At the free end of a robot vacuum's brush roller a small ball bearing needs a seat that doesn't turn. The user lifts this seat out together with the roller, cleans it and puts it back without tools.

Measure along the roller's axis, outward, from a plane 0.5 mm outside the roller's 22 mm end flange. The bearing is a 683, 3 × 7 × 3 mm, from 0 to 3 mm, on a 3 mm pin that ends at 4 mm. From 4.4 mm outward the housing offers two upright cheeks, 14.4 mm apart at the cap's top and 14.6 mm at its foot; ribs above and below stand 14.2 mm apart. A stop stands at 7.8 mm.

The roller turns at 1,100 rpm. In a jam the floor pushes with up to 8 N, and you should assume all of it at this end. Long hair creeps toward the bearing. We need 50,000 a year.

A square block cannot turn between the cheeks, and it drops in whichever way the user holds it. So the cap is 14 mm square with rounded corners and 7.6 mm long, which leaves 0.2 mm to the stop and about 0.6 mm between the cheeks.

The bearing presses into a 6.96 mm seat, 3 mm deep, with a lead-in. Behind it a 5.4 mm bore gives room for the pin's end and leaves a shoulder that the outer ring rests on. The outer end stays closed by 1.5 mm, so hair can come only from the roller's side. There a ring groove, 1.2 mm wide and 2 mm deep, lies round the bearing to catch it.

With 8 N at most, ABS is strong enough. Four square pockets from the outer end take out the thick corners, which would otherwise sink and pull the seat out of round. All hollows lie along the axis, so the mould has two plates and no slides.

The part in FreeCAD (millimetres):

```python
"""Bearing cap."""

import math

import FreeCAD as App
import Part
from FreeCAD import Vector

SIDES = (1, -1)  # signs that place the four corner pockets
DRAFT = 0.6
LEAD = 0.3  # lead-in chamfer of bores and shafts
CAP_X = (71, 78.6)
CAP_W = 14


def rect(x0, x1, y0, y1, z, r=0):
    if not r:
        return Part.makePolygon([Vector(x0, y0, z), Vector(x1, y0, z), Vector(x1, y1, z), Vector(x0, y1, z), Vector(x0, y0, z)])
    up = Vector(0, 0, 1)
    return Part.Wire([
        Part.makeLine(Vector(x0 + r, y0, z), Vector(x1 - r, y0, z)),
        Part.makeCircle(r, Vector(x1 - r, y0 + r, z), up, 270, 360),
        Part.makeLine(Vector(x1, y0 + r, z), Vector(x1, y1 - r, z)),
        Part.makeCircle(r, Vector(x1 - r, y1 - r, z), up, 0, 90),
        Part.makeLine(Vector(x1 - r, y1, z), Vector(x0 + r, y1, z)),
        Part.makeCircle(r, Vector(x0 + r, y1 - r, z), up, 90, 180),
        Part.makeLine(Vector(x0, y1 - r, z), Vector(x0, y0 + r, z)),
        Part.makeCircle(r, Vector(x0 + r, y0 + r, z), up, 180, 270),
    ])


def patch(size, z, at=(0, 0), r=0):
    """A rectangle by its size and its middle."""
    return rect(at[0] - size[0] / 2, at[0] + size[0] / 2, at[1] - size[1] / 2, at[1] + size[1] / 2, z, r)


def drafted(size, z0, z1, at=(0, 0), r=0, angle=DRAFT):
    """The rectangle at height z0, extruded to z1 and narrowing by the draft angle on its way."""
    inset = abs(z1 - z0) * math.tan(math.radians(angle))
    end = (size[0] - 2 * inset, size[1] - 2 * inset)
    return Part.makeLoft([patch(size, z0, at, r), patch(end, z1, at, r - inset if r else 0)], True, True)


def disc(d, z0, z1):
    return Part.makeCylinder(d / 2, z1 - z0, Vector(0, 0, z0))


def lead_in(d, z):
    """The cone that chamfers the mouth of a bore that starts at z and runs up."""
    return Part.makeCone(d / 2 + LEAD, d / 2 - LEAD, 2 * LEAD, Vector(0, 0, z))


length = CAP_X[1] - CAP_X[0]
cap = drafted((CAP_W, CAP_W), 0, length, r=1.5)
cap = cap.cut(disc(11.8, 0, 2).cut(disc(9.4, 0, 2)))  # hair labyrinth
cap = cap.cut(disc(6.96, 0, 3))
cap = cap.cut(lead_in(7, 0))
cap = cap.cut(disc(5.4, 3, length - 1.5))
for a in SIDES:
    for b in SIDES:
        cap = cap.cut(drafted((2.4, 2.4), length, 3.4, (a * 4.4, b * 4.4)))

result = cap
Part.show(result)
```
